- Keeps dust out of the charging port of a hand lamp, and must not get lost when it is open.
- Datum: the port's centre, on the floor of a shallow recess in the panel.
- The recess is 10.4 × 20.4 mm and 0.7 deep, centred 2 below the port.
- The port is a 7 × 13 mm opening with 2 mm corners, through 1.8 mm of panel.
- A metal socket, 3.16 × 8.94 mm, ends 2.0 behind the recess floor, in line with the port.
- A round 2 mm hole goes through the panel 9.2 below the port's centre.
- Opened with a fingernail at each charge, and swung about 100° clear of the plug.
- 100,000 a year, fitted by hand.

The flap must seal, bend and stay attached, and one piece of silicone does all three. It is pressed in a shut mould.

The cover is 10 × 20 mm and 1.2 mm thick, so it stands 0.5 mm proud of the panel. A low bead near its upper end gives the nail a hold.

The plug is 0.3 mm larger than the port on every side and is squeezed as it goes in. It is 2.4 mm long, so its last 0.6 mm springs out behind the panel and keeps it shut. That length also reaches past the socket's end, so I make the plug hollow, with a 1.3 mm wall; the 5 × 11 mm inside clears the socket.

Below the port a 2 mm stem passes through the panel and ends in a 3 mm barb that tapers to 1.7 mm. It pushes in by hand and stays, and the flap bends beside it. The barb is a small undercut, which silicone strips out of the mould.

The model, in CadQuery:

```python
"""Port flap, drawn in its place in the lamp: the port's centre on the recess floor is at (-14.1, 0, 122).

x runs into the lamp and z up.
"""

from math import radians, tan
import cadquery as cq

PANEL_FACE = -14.8
PANEL_THICK = 2.5
PANEL_BACK = PANEL_FACE + PANEL_THICK
PORT_Z, PORT, ANCHOR_Z, ANCHOR_D = 122, (7, 13), 112.8, 2  # room for a USB-C plug's body
FLAP_Z, FLAP, FLAP_THICK, FLAP_SUNK, PLUG_WALL, PLUG_GRIP = 120, (10, 20), 1.2, 0.7, 1.3, 0.3


def pad(size, z, radius, x, depth, grow=0):
    """A rounded rectangle on the centre line, at height z; a negative depth goes toward the front."""
    return (
        cq.Workplane("YZ", origin=(x, 0, z))
        .rect(size[0] + 2 * grow, size[1] + 2 * grow)
        .extrude(depth)
        .edges("|X")
        .fillet(radius + grow)
    )


seat = PANEL_FACE + FLAP_SUNK
flap = pad(FLAP, FLAP_Z, 2.5, seat, -FLAP_THICK)

# A hollow plug, squeezed in the port; its end springs out behind the panel
flap = flap.union(pad(PORT, PORT_Z, 2, seat, 2.4, grow=PLUG_GRIP))
flap = flap.cut(pad(PORT, PORT_Z, 2, seat, 2.4, grow=PLUG_GRIP - PLUG_WALL))

flap = flap.union(pad((6, 1.5), FLAP_Z + FLAP[1] / 2 - 1, 0.6, seat, -(FLAP_THICK + 0.3)))  # nail grip

# The anchor: a stem through the panel and a tapered head behind it
head_r, head_length = (ANCHOR_D + 1) / 2, 1.6
anchor = (
    cq.Workplane("XY", origin=(0, 0, ANCHOR_Z))
    .polyline([
        (seat, 0),
        (seat, ANCHOR_D / 2),
        (PANEL_BACK, ANCHOR_D / 2),
        (PANEL_BACK, head_r),
        (PANEL_BACK + head_length, head_r - head_length * tan(radians(22))),
        (PANEL_BACK + head_length, 0),
    ])
    .close()
    .revolve(360, (0, 0, 0), (1, 0, 0))
)

result = flap.union(anchor)
```
